A printing machine's lift runs inside a closed column. A fitter must reach in from behind to grease the ball nut and rail blocks and to set the stops. This part closes that access opening the rest of the time.

- The opening is 120 mm wide and 440 mm high, with corners of R20, in a flat aluminium plate 15.9 mm thick. The plate may be tapped around it.
- The part must keep dust out and fingers away from the moving lift. It bears no working load.
- It comes off with one common hand tool, and goes back without adjustment.
- Indoor use, near printing ink.
- 360 a year.

A flat lid is enough, since the column's plate gives it a flat seat. It is laser-cut from 1.52 mm DC01 steel and powder-coated, with no bends.

It laps the opening by 22 mm all round, which makes it 164 × 484 mm. That lap gives room for the screws: they stand 12 mm outside the opening and 10 mm inside the lid's edge. The lid's corners are R6.

Six M5 button screws hold it, in two columns 144 mm apart and three rows at a pitch of 200 mm. The middle pair keeps the long edges of the thin sheet down on the plate. The holes are 5.5 mm, so the lid goes back on without adjustment, and one hexagon key fits all six screws.

The part in build123d (millimetres):

```python
"""Column hatch."""

import math
from build123d import *

SHEET = 1.52
PLATE_16 = 15.88
PITCH = {4: 0.7, 5: 0.8, 6: 1, 8: 1.25, 10: 1.5, 12: 1.75, 16: 2}  # metric coarse
CLEARANCE = {4: 4.5, 5: 5.5, 6: 6.6, 8: 9, 10: 11, 12: 13.5, 16: 17.5}  # ISO 273, medium
COUNTERBORE = {4: 7.5, 5: 9.5, 6: 11, 8: 14.5, 10: 17.5}
CABINET_W = 1000
MIDDLE = CABINET_W / 2
COLUMN_FRONT = 1045
COLUMN_D = 145
BACK_Y = COLUMN_FRONT + COLUMN_D - PLATE_16
SLOT_R = 6
HATCH, HATCH_Z, HATCH_LAP, HATCH_HOLES = (120, 440), 1020, 22, (144, 200)  # in the back, to grease the nut and blocks and to set the stops
LEFT = (-1, 0, 0)
RIGHT = (1, 0, 0)
REAR = (0, 1, 0)
UNDER = (Align.CENTER, Align.CENTER, Align.MAX)
CUT = Mode.SUBTRACT
HERE = Location()


def facing(point, way, x=None):
    """A place at that point whose z points that way."""
    return Plane(point, x_dir=x or (REAR if abs(way[0]) > 0.9 else RIGHT), z_dir=way).location


def row(count, pitch):
    return [(k - (count - 1) / 2) * pitch for k in range(count)]


HATCH_AT = facing((MIDDLE, BACK_Y + PLATE_16, HATCH_Z), REAR, LEFT)


class Screws:
    """Like screws, on the outer faces of what they hold (z out of the work). grip: from there to the thread; sunk: depth of the counterbore."""

    def __init__(self, size, length, grip, faces, points=((0, 0),), sunk=0, head="cap"):
        self.size, self.length, self.grip, self.sunk = size, length, grip, sunk
        self.places = [face * Pos(*point) for face in (faces if isinstance(faces, list) else [faces]) for point in points]
        self.name = f"{'Screw' if head == 'cap' else 'Button screw'} M{size}x{length}"
        self.standard = f"{'ISO4762' if head == 'cap' else 'ISO7380'} M{size}x{length}"
        self.head, self.thread = head, math.ceil(length + sunk - grip + 1.5 * PITCH[size])


def above(place, height):
    return place * Pos(0, 0, height)


HATCH_SCREWS = Screws(5, 8, SHEET, above(HATCH_AT, SHEET), [(x, y) for x in row(2, HATCH_HOLES[0]) for y in row(3, HATCH_HOLES[1])], head="button")


def bore(d, depth, *places, at=HERE):
    """Holes into the faces at those places; at is where the piece stands."""
    with Locations(*[at.inverse() * place for place in places]):
        Cylinder(d / 2, depth, align=UNDER, mode=CUT)


def clear_for(at, *sets):
    """Clearance holes and counterbores for those screws."""
    for screws in sets:
        bore(CLEARANCE[screws.size], screws.grip, *screws.places, at=at)
        if screws.sunk:
            bore(COUNTERBORE[screws.size], screws.sunk, *screws.places, at=at)


with BuildPart() as hatch:
    with BuildSketch():
        RectangleRounded(HATCH[0] + 2 * HATCH_LAP, HATCH[1] + 2 * HATCH_LAP, SLOT_R)
    extrude(amount=SHEET)
    clear_for(HATCH_AT, HATCH_SCREWS)

result = hatch.part
```
